Two motor controllers of a patrol rover sit outside, on the 3 mm aluminium end wall of its body, and need a housing that shields them and passes their heat to that wall. From the housing's centre, x across and y up, the controllers stand at x = ±73 mm. Each is 66 mm wide, 76 high and 42 deep, with M5 screws at y = ±44 that reach threads in the wall.

Their sockets point into the body, at x = ±52 and y = -25, 0 and 25, and take plugs 20 mm across; the wall has a window of 128 × 76 mm there. A flat lid sits on six M5 pillars, 60 mm long, which screw into the wall at (±113, ±46) and (±113, 0). Neighbours limit it to x = ±134 and y = 65. The controllers are sealed themselves, but rain that gets in must run out. 30 a year.

Since the controllers are sealed, this needn't be a watertight case; it keeps stones and jets off and conducts heat. A tray folded from one sheet does both. Its flat back is clamped between controllers and wall by their own screws and the lid's pillars, so heat crosses metal all the way and the tray needs no fixings of its own.

I use 3 mm 5052-H32, which takes a 4 mm inside bend without cracking. The back is 256 × 122 mm, 15 mm past the pillars each way. Four flaps stand 63 mm high, the sheet plus the 60 mm pillars, so the lid closes on them and leaves 18 mm over the controllers.

The flaps stop about 8 mm short of each corner. That gives the bends their relief, saves welding and lets water out at the bottom. The window repeats the wall's 128 × 76 mm and clears the outermost plugs by at least 2 mm. All holes are 5.5 mm for M5.

The part in CadQuery (millimetres):

```python
"""Front box."""

import cadquery as cq

CLEAR = {3: 3.4, 4: 4.5, 5: 5.5, 6: 6.6, 8: 9}  # ISO 273, medium
SHEET_T = 3
BEND_R = 4
BOX = (256, 122)
BOX_PILLAR = 60
BOX_PILLARS = (113, 46)
CONTROLLER_X = 73
CONTROLLER = (76, 66, 42)
CONTROLLER_ROW_X = 52
UNIT_EAR = 12


def folded(plane, half, top, length):
    """A sheet bent up at both ends, extruded to a length each way."""
    r = BEND_R + SHEET_T
    return (
        cq.Workplane(plane)
        .moveTo(-half, top)
        .lineTo(-half, r)
        .tangentArcPoint((r, -r))
        .lineTo(half - r, 0)
        .tangentArcPoint((r, r))
        .lineTo(half, top)
        .lineTo(half - SHEET_T, top)
        .lineTo(half - SHEET_T, r)
        .tangentArcPoint((-BEND_R, -BEND_R))
        .lineTo(r - half, SHEET_T)
        .tangentArcPoint((-BEND_R, BEND_R))
        .lineTo(SHEET_T - half, top)
        .close()
        .extrude(length, both=True)
    )


def four(x, y):
    return [(i * x, j * y) for i in (-1, 1) for j in (-1, 1)]


BOX_SCREWS = four(CONTROLLER_X, (CONTROLLER[0] + UNIT_EAR) / 2)
BOX_WAY = (2 * CONTROLLER_ROW_X + 24, CONTROLLER[0])  # for the controllers' sockets and their plugs
LID_PILLARS = four(*BOX_PILLARS) + [(-BOX_PILLARS[0], 0), (BOX_PILLARS[0], 0)]


def make_front_box():
    """A folded tray for two motor controllers; its back lies on the tub's wall, which cools them, and its open corners drain it."""
    w, h, r = BOX[0] / 2, BOX[1] / 2, BEND_R + SHEET_T
    top = SHEET_T + BOX_PILLAR
    way = cq.Workplane("XY").rect(*BOX_WAY).extrude(SHEET_T).edges("|Z").fillet(8)
    holes = cq.Workplane("XY").pushPoints(LID_PILLARS + BOX_SCREWS).circle(CLEAR[5] / 2).extrude(SHEET_T)
    return (
        folded("XZ", w, top, h - r - 1)
        .union(folded("YZ", h, top, w - r - 1))
        .cut(way)
        .cut(holes)
    )


result = make_front_box()
```
